- Backs up the curved upper blade of a hand shear, so that the cut can't push it up along the arm, and a changed blade returns to the same place.
- Datum: the lowest point of the blade's back, which is an arc of radius 6740 mm bulging downward. The blade reaches 415 from there toward the pivot and 625 outward.
- The arm's flat seat runs on above the blade. It has M6 threads, 15 deep, 9 above the blade's back, at -390, -145, 100, 345 and 590.
- Over the blade's outer end, from 606 to 638, a cast lug for the handle stands 9 out of the seat. Its underside is about 50 above the datum.
- The blade is 12 thick. Nothing here may stand out as far as its front face.
- Load: 5.1 kN upward from the blade, at a point that travels along it. The blade's own screws also grip it.
- Oily, unheated workshop.
- Yearly need: 300.

What matters here is one long, true arc that touches the blade's back. The strip is cut by laser from 10 mm mild steel plate, which follows the curve at no extra cost. The edge that the blade bears on is then milled, in one holding with the screw holes, so that arc and holes agree.

At 10 thick the strip stays 2 behind the blade's front face. The screw heads are sunk 6.5, so a 6 mm head lies below the surface and 3.5 of steel remains under it. The height of 18 leaves 3.5 above and below each 11 mm counterbore. The upper corner at the outer end is mitred by 10, because a square one would reach 47 above the datum and pass only 3 below the rough handle lug.

Five screws hold it. If the blade's own grip failed and a single M6 took the whole force, it would see 5100 / 20 = 255 MPa in shear. The strip is as long as the blade, so there is backing wherever the cut has got to. It is blackened against rust.

CAD program (build123d, mm):

```python
"""Backing strip. Origin: on the pivot's axis, in the strip's front face. The blade's back bears on it."""

from math import sqrt
from build123d import *

BLADE_L = 1040
BLADE_H = 60
EDGE_R, EDGE_U, EDGE_V = 6800, 495, -98  # the cutting edge's arc and its lowest point
BLADE_U = 600
BLADE_HEEL, BLADE_TIP = BLADE_U - BLADE_L / 2, BLADE_U + BLADE_L / 2
STRIP_H, STRIP_T, STRIP_SINK, STRIP_MITRE = 18, 10, 6.5, 10
STRIP_SCREWS = [105 + 245 * k for k in range(5)]
CLEARANCE = {3: 3.4, 5: 5.5, 6: 6.6, 8: 9, 10: 11, 12: 13.5, 16: 17.5}
COUNTERBORE = {6: 11, 10: 18, 12: 20}  # for cap screws
FRONT = (0, -1, 0)
REAR = (0, 1, 0)
RIGHT = (1, 0, 0)
BELOW = (Align.CENTER, Align.CENTER, Align.MAX)


def facing(way, x, y, z):
    """A place whose z axis points that way."""
    return Plane(origin=(x, y, z), x_dir=REAR if way[0] else RIGHT, z_dir=way).location


def drill(places, d, depth):
    with Locations(*places):
        Cylinder(d / 2, depth, align=BELOW, mode=Mode.SUBTRACT)


def on_blade(u, rise=0):
    """The point at u on the arc that runs `rise` above the cutting edge."""
    return u, EDGE_V + EDGE_R - sqrt((EDGE_R - rise) ** 2 - (u - EDGE_U) ** 2)


def blade_band(plane, low, high):
    """The outline between two arcs above the cutting edge, as long as the blade."""
    with BuildSketch(plane) as band:
        with BuildLine():
            first = RadiusArc(on_blade(BLADE_HEEL, low), on_blade(BLADE_TIP, low), low - EDGE_R)
            second = RadiusArc(on_blade(BLADE_TIP, high), on_blade(BLADE_HEEL, high), EDGE_R - high)
            Line(first @ 1, second @ 0)
            Line(second @ 1, first @ 0)
        make_face()
    return band.sketch


def along_blade(us, rise, y):
    return [facing(FRONT, u, y, on_blade(u, rise)[1]) for u in us]


screws = along_blade(STRIP_SCREWS, BLADE_H + STRIP_H / 2, 0)
with BuildPart() as strip:
    extrude(blade_band(Plane.XZ, BLADE_H, BLADE_H + STRIP_H), amount=-STRIP_T)
    chamfer(strip.edges().filter_by(Axis.Y).sort_by(Axis.Z)[-1], STRIP_MITRE)
    drill(screws, CLEARANCE[6], STRIP_T)
    drill(screws, COUNTERBORE[6], STRIP_SINK)

result = strip.part
```
